- Floor and two ends of a battery box in a mining dozer. Separate plates, 4 mm thick, close the long sides.
- Datum: centre of the floor's underside.
- Contents: four modules in a row, each 225 × 350 × 425 mm high and 76 kg, 232 apart.
- Each module has two M10 threads underneath, at ±110 across. Rubber feet with M10 studs screw into them from below, through the floor.
- A lid flange sits on the rim, 455 above datum.
- A bar is welded across each end, 224 up, and takes lengthwise shocks of 5 g.
- The bay gives each box 1,130 × 420.
- It must close watertight.
- 40 a year.

Four modules in a row measure 3 × 232 + 225 = 921 mm. The case is 952 mm long outside and 944 inside, which leaves 11.5 mm at each end for lowering them in.

It is one strip of 4 mm mild steel, folded up at both ends. Floor and ends have no seam between them, and only the long sides and the lid flange need welding to make its seams watertight. The strip is 358 mm wide, so a 350 mm module has 4 mm free on each side.

Eight holes of 11 mm let the feet's studs through. Each leaves 0.5 mm round its M10 stud, where water could get in to the modules, so every foot must be bedded on sealant all round its hole as it is screwed in. Each foot clamps the floor against a module, so the 304 kg goes straight down into the rubber and the thin floor hardly bends.

Lengthwise, 5 g on the modules is 304 × 9.81 × 5 = 15 kN. The 4 mm ends would bulge under that alone, which is why the bars must also be tied to the side plates.

CAD program (OpenSCAD, mm):

```openscad
// Battery case.

$fn = 96;

eps = 0.01;
SIDES = [-1, 1];
CLEAR_10 = 11;  // ISO 273 hole
PACK = [952, 366, 455];
PACK_T = 4;
MODULE_PITCH = 232;
MODULE_MOUNT_Y = 110;
MODULE_X = [for (k = [0:3]) (k - 1.5) * MODULE_PITCH];

half = PACK[0] / 2;
high = PACK[2];

// A rectangle from bottom to top, centred on x, with its lower corners rounded.
module trough(half, bottom, top, r) {
    hull() {
        for (s = SIDES)
            translate([s * (half - r), bottom + r])
                circle(r);
        translate([-half, bottom + r])
            square([2 * half, top - bottom - r]);
    }
}

// The section of the bent plate: the inside radius is r.
module bent(t, r) {
    difference() {
        trough(half, 0, high, r + t);
        trough(half - t, t, high + eps, r);
    }
}

// Holes that go down from each place.
module drill(places, d, depth) {
    for (p = places)
        translate([p[0], p[1], p[2] - depth - eps])
            cylinder(d = d, h = depth + 2 * eps);
}

module battery_case() {
    difference() {
        rotate([90, 0, 0])
            linear_extrude(PACK[1] - 2 * PACK_T, center = true)
                bent(PACK_T, PACK_T);
        drill([for (x = MODULE_X, s = SIDES) [x, s * MODULE_MOUNT_Y, PACK_T]], CLEAR_10, PACK_T);
    }
}

battery_case();
```
